A bare 0.6 mm resistance wire, wound at 1.36 pitch on a ceramic tube of 28 diameter and 265 length, must be held so that its turns cannot touch when a pulse heats them by up to 380 K above a mean of up to 340 C. From the tube's middle, two bands 8 wide and 0.8 thick sit at ±123 with the wire's ends lapped over them; their paired lugs leave on one side and carry bolts 21 from the axis, which must stay free, and insulating caps seat on the tube's end faces. There is no dipping line, and 2,000 are needed a year.

Only a mineral coat stands this heat, so I use refractory cement. It is poured round the wound tube in a split sleeve, shaken in between the turns, dried and baked.

- It reaches down to the tube between all turns, so each turn lies in its own bed and cannot slide.
- Over the wire it is 2 mm thick, which makes 33.2 mm outside.
- For the last 17 mm at each end it swells to 34.8 mm. The wire lies on the 0.8 mm band there, and the cover over it stays 2 mm.
- A window 10 mm wide at each band lets the lugs out and leaves their bolts free.
- At 263 mm long it stops 1 mm short of each end, so the caps seat on ceramic and not on cement.

The part in FreeCAD (millimetres):

```python
"""Cement coat."""

import math

import FreeCAD as App
import Part
from FreeCAD import Vector

SIDES = (-1, 1)
CORE_D = 28
WIRE, TURNS, COAT_T, COAT_L, BULGE_L, BOND_LINE = 0.6, 171, 2, 263, 17, 0.04
BED_FLANK = 42.5  # cement reaches the core between all turns; the wire's round bed is drawn as a vee
BAND_W = 8
BAND_T = 0.8
BAND_SPAN = 246
TAIL_RISE = 5.5  # from its weld on the band's middle line, the wire runs this far inward in half a turn
WIRE_R = (CORE_D + WIRE) / 2
WIRE_PITCH = (BAND_SPAN - 2 * TAIL_RISE) / (TURNS + 1.5)
WIRE_END = [(180, WIRE_R + BAND_T, 2 * TAIL_RISE), (180, WIRE_R + BAND_T / 2, WIRE_PITCH)]  # degrees, radius, pitch: on the band, then down to the core
WIRE_START = Vector(0, WIRE_R + BAND_T, -BAND_SPAN / 2)
LUG_WINDOW = 10


def wire_turns():
    """The wire's centre line, from band to band."""
    turns, here, angle = [], WIRE_START, 90
    for arc, r, pitch in WIRE_END + TURNS * [(360, WIRE_R, WIRE_PITCH)] + [(180, WIRE_R, WIRE_PITCH)] + WIRE_END[::-1]:
        turned = App.Rotation(Vector(0, 0, 1), angle)
        centre = here - turned.multVec(Vector(r, 0, 0))
        turn = Part.makeHelix(pitch, pitch * arc / 360, r).Edges[0]
        turn.Placement = App.Placement(centre, turned)
        turns.append(turn)
        here, angle = turn.Vertexes[-1].Point, angle + arc
    return turns


def wound(profile, turns):
    """A section swept along the wire; its x points away from the core."""
    x_dir = Vector(0, 1, 0)
    z_dir = turns[0].tangentAt(turns[0].FirstParameter)
    place = App.Placement(WIRE_START, App.Rotation(x_dir, z_dir.cross(x_dir), z_dir))
    section = profile.transformed(place.toMatrix())
    return Part.Wire(turns).makePipeShell([section], True, True)


def cylinder(radius, height, z=0):
    """An upright cylinder with its middle at height z."""
    return Part.makeCylinder(radius, height, Vector(0, 0, z - height / 2))


crest, root = WIRE / 2 / math.sin(math.radians(BED_FLANK)), (BOND_LINE - WIRE) / 2
half = (crest - root) * math.tan(math.radians(BED_FLANK))
vee = Part.makePolygon([Vector(crest, 0, 0), Vector(root, half, 0), Vector(root, -half, 0), Vector(crest, 0, 0)])
bed = wound(vee, wire_turns())

coat = cylinder(CORE_D / 2 + WIRE + COAT_T, COAT_L)
for s in SIDES:  # it bulges over the wire's ends
    coat = coat.fuse(cylinder(CORE_D / 2 + BAND_T + WIRE + COAT_T, BULGE_L, s * (COAT_L - BULGE_L) / 2))
coat = coat.removeSplitter()
coat = coat.cut(cylinder(CORE_D / 2 + BOND_LINE, COAT_L + 2))
for s in SIDES:
    z = s * BAND_SPAN / 2
    coat = coat.cut(cylinder(CORE_D / 2 + BAND_T + BOND_LINE, BAND_W, z))
    corner = Vector((CORE_D - LUG_WINDOW) / 2, -LUG_WINDOW / 2, z - BAND_W / 2)
    coat = coat.cut(Part.makeBox(LUG_WINDOW, LUG_WINDOW, BAND_W, corner))
coat = coat.removeSplitter()

result = coat.cut(bed)
Part.show(result)
```
